- It lies on the floor of a disinfectant pool, over eight ultrasonic discs that turn the liquid into mist.
- Datum: centre of the disc pattern, on the plate's underside.
- Discs 20 mm across press up from below in 24 mm seals, at x ±14 and ±42, y ±14. Each needs a clear 16 mm window.
- The plastic floor varies in thickness, is open over 116 x 60 mm, and is flat over x ±114, y -109 to 63. A 145 x 3 mm O-ring seals against it.
- M4 studs point down at x 0 and ±64, y ±38 (backing ring), and at x 0 and ±28, y 0 (disc clamp).
- On top: a baffle's feet at x ±57 to ±71, y ±32; a float lever's brackets, x 75 to 105, y -82 to -58. The lever's ends land at y -102 and 20, x 90.
- 500 a year.

Discs, clamp and float all need one true surface, and a moulded floor can't give it. I take 4 mm stainless 316, laser cut, with the O-ring's groove milled into the underside.

The groove is 4 mm wide and 2.3 mm deep, so metal on plastic sets the squeeze at 0.7 / 3 = 23%, whatever the floor's thickness; 1.7 mm of steel remains above it. It runs as a rounded rectangle on a 150 x 94 mm centre line, round the floor's opening and all nine studs. The studs are welded to the underside, so none of them makes a hole. Only the eight 16 mm windows go through, and the discs' seals close those.

The main field is 162 mm long and 106 mm wide. On the right a wing runs out to x 110 and back to y -104, which carries the float's brackets and gives the lever's tail a steel stop.

CAD program (CadQuery, mm):

```python
"""Disc plate."""

import cadquery as cq

MIST_CHANNELS = [(x, y) for y in (-1, 1) for x in (-42, -14, 14, 42)]
DISC_PITCH = 28
DISC_WINDOW = 16
DISCS = [(x, y * DISC_PITCH / 2) for x, y in MIST_CHANNELS]
PLATE_T = 4
PLATE_RING = (150, 94)
PLATE_RING_R = 14
PLATE_GROOVE = (4, 2.3)
PLATE, WING_X, WING_Y = (162, 106), (74, 110), -104  # the wing carries the float


def frame(size, r, width, height):
    """A band of that width inside a rounded rectangle."""
    outer = cq.Workplane("XY").rect(*size).extrude(height).edges("|Z").fillet(r)
    inner = (
        cq.Workplane("XY")
        .rect(size[0] - 2 * width, size[1] - 2 * width)
        .extrude(height)
        .edges("|Z")
        .fillet(r - width)
    )
    return outer.cut(inner)


def disc_plate_blank():
    (x, y), (near, far) = (v / 2 for v in PLATE), WING_X
    return (
        cq.Workplane("XY")
        .polyline([(-x, -y), (near, -y), (near, WING_Y), (far, WING_Y), (far, y), (-x, y)])
        .close()
        .extrude(PLATE_T)
        .edges("|Z")
        .fillet(8)
        .faces(">Z")
        .workplane(origin=(0, 0, 0))
        .pushPoints(DISCS)
        .hole(DISC_WINDOW)
    )


width, deep = PLATE_GROOVE
result = disc_plate_blank().cut(
    frame([side + width for side in PLATE_RING], PLATE_RING_R + width / 2, width, deep)
)
```
